One end of a pool robot's hood needs closing, on the side where the cable leaves. Measure y outward from the centre plane, z up, x along the robot with the rear negative.
- The shell ends at y = 122 with a flange 2 mm wide. The flange follows, 1.9 mm inside, an outline with corners at (±118, 80), (±188, 127) and (±89, 298), rounded 22, 55 and 55 mm. The shell's inner face lies 8.3 mm inside that outline.
- Suction of up to 2 kPa draws the shell's edge inward; this part must support it.
- The frame's wall ends at y = 167.5, its ledge at z = 58. The side plate's posts bear at y = 170.
- Through the end pass a 12 mm cable at (−62, 179), two tongues 13 × 2.6 mm at (±85, 95), two 6.8 mm pegs at (±58, 242) and a 9 mm washer at (0, 233.5).
- Outdoors, in chlorinated water. 8,000 a year.

The gap between the frame's wall and the posts is 2.5 mm, so I make the whole wall 2.5 mm. The end is then clamped when the side plate goes on, and the cap needs no screws of its own.

A raised rim reaches over the shell's flange with 0.2 to 0.3 mm to spare. That holds the shell outward but not against suction. Eleven ribs inside therefore run on as fingers 6 mm under the shell's edge, with 0.2 to 0.3 mm of play, and catch it as it is drawn in.

Above z = 113 the body is a large shoulder with its edge rounded to 38 mm; below that it is a squarer fender down to the ledge. The openings follow what passes: 13 mm for the cable, 7.3 mm for the pegs, 9.8 mm for the washer and two slots for the tongues. It is injection moulded in ASA, for the sun.

The part in FreeCAD (millimetres):

```python
"""Cable cap.

X runs along the robot with the rear negative, Y up and Z outward from the centre plane: the brief's z is Y here, and its y is Z.
"""

import math
import FreeCAD as App
import Part
from FreeCAD import Vector

WALL = 2.5
DRAFT = 0.6  # ribs, bores and deep cores
SHOW_DRAFT = 1  # polished outer faces
SMALL_WASHER = (3.2, 9, 0.8)
DRIVE_Z = 118
GUIDE_X = 55.5
GUIDE_Z = 95
GUIDES, STUB_BOSS_D = [(s * GUIDE_X, GUIDE_Z) for s in (-1, 1)], 14


def both_sides(half):
    """Corners (x, y, radius) of a symmetric outline, from those of its right half."""
    return half + [(-x, y, r) for x, y, r in half[::-1] if x]


HOOD_TOP, HOOD_FOOT = 298, 58
NOSE = [(188, 127, 55), (89, HOOD_TOP, 55)]
HOOD_X = 118
HOOD = both_sides([(HOOD_X, 30, 0), (HOOD_X, 80.3, 22), *NOSE])
SHOULDER = both_sides([(0, 1.7, 55), *NOSE])
SEAM_Y, CAP_Y = 122, 170
CAP_INSET = 4.5
SHOULDER_R = 38
LEDGE_Z = 113
SHELL_ROOM = [(-SEAM_Y, 8.3), (0, 9.5), (SEAM_Y, 8.3)]
CAP_LIP, CAP_FINGER_END = SEAM_Y - 2.5, SEAM_Y - 6
CATCH_PIN = [(0, 233.5)]
CABLE_X = 62
CABLE_Z = 179
CABLE_D = 12
MID_POSTS = [(s * 85, GUIDE_Z) for s in (-1, 1)]
TONGUE_W = 13
TONGUE_T = 2.6
TOP_PEGS, PEG_D = [(s * 58, 242) for s in (-1, 1)], 6.8
STRIP_TOP = 77.5
DRIVE_SHAFT_D = 12


def slope(height, draft=DRAFT):
    return abs(height) * math.tan(math.radians(draft))


def oblong(half_x, half_y, radius=0, x=0, y=0):
    return [(x + a * half_x, y + b * half_y, radius) for a, b in ((1, -1), (1, 1), (-1, 1), (-1, -1))]


def between(x0, x1, y0, y1, radius=0):
    return oblong(abs(x1 - x0) / 2, abs(y1 - y0) / 2, radius, (x0 + x1) / 2, (y0 + y1) / 2)


def outline(corners, inset=0, z=0):
    """The wire at height z through corners (x, y, radius), listed anticlockwise, moved inward by inset."""
    points, rounds = [Vector(x, y, z) for x, y, _ in corners], []
    for k, point in enumerate(points):
        into, out = (point - points[k - 1]).normalize(), (points[(k + 1) % len(points)] - point).normalize()
        turn = math.atan2(into.cross(out).z, into.dot(out))
        inward = Vector(-into.y - out.y, into.x + out.x, 0).normalize()
        corner = point + inward * (inset / math.cos(turn / 2))
        radius = corners[k][2] and math.copysign(corners[k][2], turn) - inset
        reach = radius * math.tan(turn / 2)
        rounds.append((corner - into * reach, corner + inward * (radius / math.cos(turn / 2) - radius), corner + out * reach))
    edges = []
    for (start, middle, end), following in zip(rounds, rounds[1:] + rounds[:1]):
        if (start - end).Length > 1e-6:
            edges.append(Part.Arc(start, middle, end).toShape())
        if (end - following[0]).Length > 1e-6:
            edges.append(Part.LineSegment(end, following[0]).toShape())
    return Part.Wire(edges)


def tiers(corners, levels):
    """A solid through one outline at several (height, inset)."""
    return Part.makeLoft([outline(corners, inset, z) for z, inset in levels], True, True)


def prism(corners, z0, z1, inset=0, draft=DRAFT):
    """An extrusion from z0 to z1 that narrows by the draft as it goes."""
    if not draft:
        return Part.Face(outline(corners, inset, z0)).extrude(Vector(0, 0, z1 - z0))
    return tiers(corners, [(z0, inset), (z1, inset + slope(z1 - z0, draft))])


def bores(spots, d, z0, z1):
    return [Part.makeCylinder(d / 2, z1 - z0, Vector(x, y, z0)) for x, y in spots]


def domed(body, radius):
    """The body with the edge of its top face rounded."""
    top = max(body.Faces, key=lambda face: face.CenterOfMass.z)
    return body.makeFillet(radius, top.Edges)


def cap_body(wall):
    """The cap's rounded shoulder and the square fender below it; with a wall, the room inside them."""
    start = SEAM_Y + 2 - 3 * bool(wall)
    body = prism(HOOD, start, CAP_Y - wall, CAP_INSET + wall + 0.4, SHOW_DRAFT)
    body = body.cut(prism(between(-200, 200, LEDGE_Z - wall, 400), CAP_Y + 1, start - 1, draft=2))
    body = body.fuse(domed(prism(SHOULDER, start, CAP_Y - wall, CAP_INSET + wall, SHOW_DRAFT), SHOULDER_R - wall))
    return body.removeSplitter()


def cap_foot():
    return prism(between(-200, 200, -50, HOOD_FOOT + 0.6), CAP_Y + 1, SEAM_Y - 4)


def tongue_slots(spots):
    return [oblong(TONGUE_W / 2 + 0.2, TONGUE_T / 2 + 0.15, 0, x, z - 0.15) for x, z in spots]


def cap_holes(drive):
    ways = [([(0, DRIVE_Z)], DRIVE_SHAFT_D + 3), (GUIDES, STUB_BOSS_D + 0.4)] if drive else [([(-CABLE_X, CABLE_Z)], CABLE_D + 1)]
    holes = ways + [(TOP_PEGS, PEG_D + 0.5), (CATCH_PIN, SMALL_WASHER[1] + 0.8)]
    slots = [prism(slot, CAP_Y - WALL, CAP_Y, -0.1, 0) for slot in tongue_slots(MID_POSTS)]
    return slots + [hole for spots, d in holes for hole in bores(spots, d, CAP_Y - WALL, CAP_Y)]


def cap_fingers():
    """Ribs that reach under the shell's edge and bear the pump's suction on it."""
    sides = [edge for edge in outline(HOOD).Edges if isinstance(edge.Curve, Part.Line) and edge.CenterOfMass.y > STRIP_TOP]
    rib = prism(oblong(1.15, 14.5), CAP_Y, CAP_FINGER_END)
    under_shell = tiers(HOOD, [(CAP_FINGER_END, SHELL_ROOM[0][1] + 1.5), (CAP_FINGER_END + 2, SHELL_ROOM[0][1] + 0.3), (SEAM_Y + 0.3, SHELL_ROOM[0][1] + 0.2)])
    room = under_shell.fuse(cap_body(WALL / 2).common(prism(oblong(200, 400), SEAM_Y + 0.3, CAP_Y, draft=0))).removeSplitter()
    fingers = []
    for edge in sides:
        start, end = [vertex.Point for vertex in edge.Vertexes]
        along = end - start
        turned = rib.rotated(Vector(0, 0, 0), Vector(0, 0, 1), math.degrees(math.atan2(along.y, along.x)))
        for u in (0.1, 0.5, 0.9) if edge.Length > 50 else (0.5,):
            fingers.append(turned.translated(start + along * u).common(room))
    return fingers


drive = False

cap = tiers(HOOD, [(CAP_LIP, 0), (SEAM_Y + 1.8, 0.1), (SEAM_Y + 3, 0.7), (SEAM_Y + 3.6, 2)])
cap = cap.fuse(cap_body(0)).removeSplitter()
cap = cap.cut(cap_body(WALL))
cap = cap.cut(prism(HOOD, CAP_LIP, SEAM_Y, 1.6, 2))  # takes the shell's flange
cap = cap.fuse(cap_fingers()).removeSplitter()
cap = cap.cut(cap_foot())
cap = cap.cut(cap_holes(drive))

result = cap.removeSplitter()
Part.show(result)
```
